The socket of a small dial gauge leads gas into the Bourdon tube and carries the whole gauge. "In" means from the pointer's axis towards the regulator, heights are from the port's axis, and sideways is from the middle.

- Regulator: 1/4 NPT port, face 36 in, screwed in 10.
- Bourdon tube: flattened, 9 high and 2.2 thick. It arrives from the left and ends 3 left and 19 in, at height 0. Its seam must be reachable all round for a gas-tight joint.
- Movement: rests at height +7, on two M2 screws 4 to each side, 13.5 in, reaching 4 deep.
- Case: floor at -10, on two M3 screws 3.5 to each side, 13 in, reaching 4.5 deep. Its wall has an opening 14.4 wide, up to +7.2.
- Dry nitrogen, from vacuum to 9 bar.
- 1,500 a year.

Case and movement fix two parallel faces 17 mm apart, and the opening allows 14.4 mm of width. A flat bar drawn to 14 × 17 mm therefore gives the block without milling its sides. It is 316L, which welds cleanly to the tube and suits the gas.

The thread is turned on one end, 15 mm long, of which 10 mm enter the port. A 3 mm bore runs from there to 17.5 mm in. Just before its end, at 19 mm in, a 1.6 mm cross hole leads to the tube.

The tube's seat is a slot 7 mm wide, milled from the left down to 3 mm off the middle. It leaves 2.4 mm on each side of the 2.2 mm tube, and it is open above and below, so a laser reaches the whole seam.

The screw holes are blind, with 5.5 mm of M2 thread and 5.3 mm of M3. None of them meets the gas passage.

The part in build123d (millimetres):

```python
"""Gauge socket."""

from math import radians, tan
from build123d import *

NPT_QUARTER = (13.7, 1.411, 10.6)
QUARTER_IN = 10
M2 = (2, 0.4, 1.6)
M3 = (3, 0.5, 2.5)
POINT = 140
GAUGE_Y = 60
PORT_R = 24
CASE_D = 53.4
SOCKET_W, SOCKET_TOP, SOCKET_BOTTOM, SOCKET_Y, SHOULDER_Y, SOCKET_BORE = 14, 7, -10, -10, -31, 3
BOURDON_R = 19
BOURDON_X = -3
TUBE_SLOT_W = 7  # lets the laser reach all round the tube's seam
DIAL_SCREWS, CASE_SCREWS = [(-4, -13.5), (4, -13.5)], [(-3.5, -13), (3.5, -13)]
DIAL_TAP = (M2, 5.5, 7)
CASE_TAP = (M3, 5.3, 6.8)
SOCKET_BORE_Y = 1.5 - BOURDON_R
TUBE_FEED_D = 1.6
CUT = Mode.SUBTRACT


def turned(*outline, mode=Mode.ADD, on=Plane.XY):
    """Revolves an outline of (diameter, height) about the plane's normal."""
    with BuildSketch(Plane(on.origin, on.x_dir, -on.y_dir)) as section:
        Polygon(*[(d / 2, z) for d, z in outline], align=None)
    revolve(section.sketch, Axis(on.origin, on.z_dir), mode=mode)


def rod(d, low, high, mode=Mode.ADD, on=Plane.XY):
    turned((0, low), (d, low), (d, high), (0, high), mode=mode, on=on)


def drill(d, depth, on):
    turned((0, 0), (d, 0), (d, -depth), (0, -depth - d / 2 / tan(radians(POINT / 2))), mode=CUT, on=on)


def tap(thread, length, depth, on):
    drill(thread[2], depth, on)
    rod(thread[0], -length, 0, CUT, on)


def root(thread):
    return round(thread[0] - 1.55 * thread[1], 1)


def relief(thread):
    return round(1.6 * thread[1], 1)


def stud(thread, shoulder, tip, nose=None):
    """A male thread, with a relief at its shoulder and a chamfer at its tip."""
    d, core, way = thread[0], root(thread), 1 if tip > shoulder else -1
    first, last = shoulder + way * relief(thread), tip - way * (d - (nose or core)) / 2
    turned((0, shoulder), (core, shoulder), (core, first), (d, first), (d, last), (nose or core, tip), (0, tip))


def level(z, at=(0, 0), up=1):
    return Plane((*at, z), x_dir=(1, 0, 0), z_dir=(0, 0, up))


def side(angle, reach, z=0):
    """An upright face that looks outward at that angle."""
    way = Vector(1, 0).rotate(Axis.Z, angle)
    return Plane(way * reach + Vector(0, 0, z), x_dir=(0, 0, 1), z_dir=way)


tip = GAUGE_Y - PORT_R + QUARTER_IN
with BuildPart() as p:
    with Locations((0, SHOULDER_Y, SOCKET_BOTTOM)):
        Box(SOCKET_W, SOCKET_Y - SHOULDER_Y, SOCKET_TOP - SOCKET_BOTTOM, align=(Align.CENTER, Align.MIN, Align.MIN))
    with BuildPart(mode=Mode.PRIVATE) as stem:
        stud(NPT_QUARTER, -SHOULDER_Y, tip)
    add(stem.part, rotation=(90, 0, 0))
    drill(SOCKET_BORE, tip + SOCKET_BORE_Y, side(270, tip))
    tube_end = Plane((BOURDON_X, -BOURDON_R, 0), x_dir=(0, 0, 1), z_dir=(-1, 0, 0))
    with BuildSketch(tube_end):
        Rectangle(CASE_D, TUBE_SLOT_W)
    extrude(amount=SOCKET_W, mode=CUT)
    drill(TUBE_FEED_D, -BOURDON_X, tube_end)
    for at in DIAL_SCREWS:
        tap(*DIAL_TAP, level(SOCKET_TOP, at))
    for at in CASE_SCREWS:
        tap(*CASE_TAP, level(SOCKET_BOTTOM, at, -1))

result = p.part
```
